Acrylic test plates, 50 x 50 x 2 mm, must lie in a known place while a robot's soft finger rubs sunscreen over them with 2 N, right up to the edges. The holder stands on an 8 mm metal base, 148 mm square with 4 mm corner radii, which has four M6 threads at ±60 mm from its centre; M6x30 countersunk screws are in stock. An operator drops plates in and lifts them out with gloved fingers many times a day, and wipes off sunscreen between runs. About 100 holders are made a year.

Plates must not be scratched and sunscreen must wipe off, so I use black acetal. At 100 a year it is milled from plate; all features open upward, so one set-up does it.

The block matches the base at 148 mm square. It is 23 mm thick, so the M6x30 screws reach 7 mm into the 8 mm base.

The nest is 50.4 mm square, which gives 0.2 mm of play a side, and 1.8 mm deep. The plate stands 0.2 mm proud, so the finger runs over its edge without striking the holder. A 1 mm lead-in guides the plate down and leaves 0.8 mm of upright wall to locate it. Round reliefs, 6 mm across, clear the corners that a cutter cannot make square.

Two notches, 22 mm wide and 6 mm deep, reach 8 mm under opposite edges of the plate for finger and thumb. The top edge is chamfered by 0.8 mm.

The part in build123d (millimetres):

```python
"""Plate holder."""

from functools import cache
from build123d import *

HOLDER_W = 148
HOLDER_H = 23
HOLDER_CORNER = 4
HOLDER_BOLTS = 120
SAMPLE_W = 50
NEST_DEPTH = 1.8
NOTCH_AT = 38
NOTCH_W = 22
NOTCH_DEPTH = 6
NEST_W, NEST_RELIEF, NEST_LEAD_IN, HOLDER_CHAMFER = SAMPLE_W + 0.4, 6, 1, 0.8


def section(*corners, rounds=()):
    """Half section to revolve about z. A corner is (r, z) or (r, z, chamfer); rounds are (corner's index, radius)."""
    with BuildSketch(Plane.XZ) as sketch:
        Polygon(*[c[:2] for c in corners], align=None)
        for c in corners:
            if len(c) == 3:
                chamfer(sketch.vertices().sort_by_distance((*c[:2], 0))[0], c[2])
        for k, radius in rounds:
            fillet(sketch.vertices().sort_by_distance((*corners[k], 0))[0], radius)
    return sketch.sketch


@cache
def countersunk(d, depth):
    """The seat of an ISO 10642 screw, from the origin down."""
    head, r = 1.12 * d, d / 2 + 0.1
    with BuildPart() as hole:
        revolve(section((0, 0.1), (0, -depth), (r, -depth), (r, r - head), (head + 0.1, 0.1)))
    return hole.part


def holder_holes(z):
    return [Pos(x * HOLDER_BOLTS / 2, y * HOLDER_BOLTS / 2, z) for x, y in ((1, 1), (-1, 1), (-1, -1), (1, -1))]


NEST_CORNERS = list(GridLocations(NEST_W - 2, NEST_W - 2, 2, 2))

with BuildPart() as holder:
    with BuildSketch():
        RectangleRounded(HOLDER_W, HOLDER_W, HOLDER_CORNER)
    extrude(amount=HOLDER_H)
    chamfer(holder.edges().group_by(Axis.Z)[-1], HOLDER_CHAMFER)
    with BuildSketch(Plane.XY.offset(HOLDER_H)):
        Rectangle(NEST_W, NEST_W)
    extrude(amount=-NEST_DEPTH, mode=Mode.SUBTRACT)
    chamfer(holder.faces().sort_by(Axis.Z)[-1].inner_wires()[0].edges(), NEST_LEAD_IN)
    with BuildSketch(Plane.XY.offset(HOLDER_H)):
        with Locations(*NEST_CORNERS):
            Circle(NEST_RELIEF / 2)  # corner reliefs
    extrude(amount=-NEST_DEPTH, mode=Mode.SUBTRACT)
    with BuildSketch(Plane.XY.offset(HOLDER_H)):
        for side in (-1, 1):
            SlotCenterPoint((side * (NOTCH_AT - 5), 0), (side * NOTCH_AT, 0), NOTCH_W)
    extrude(amount=-NOTCH_DEPTH, mode=Mode.SUBTRACT)
    with Locations(*holder_holes(HOLDER_H)):
        add(countersunk(6, HOLDER_H), mode=Mode.SUBTRACT)

result = holder.part
```
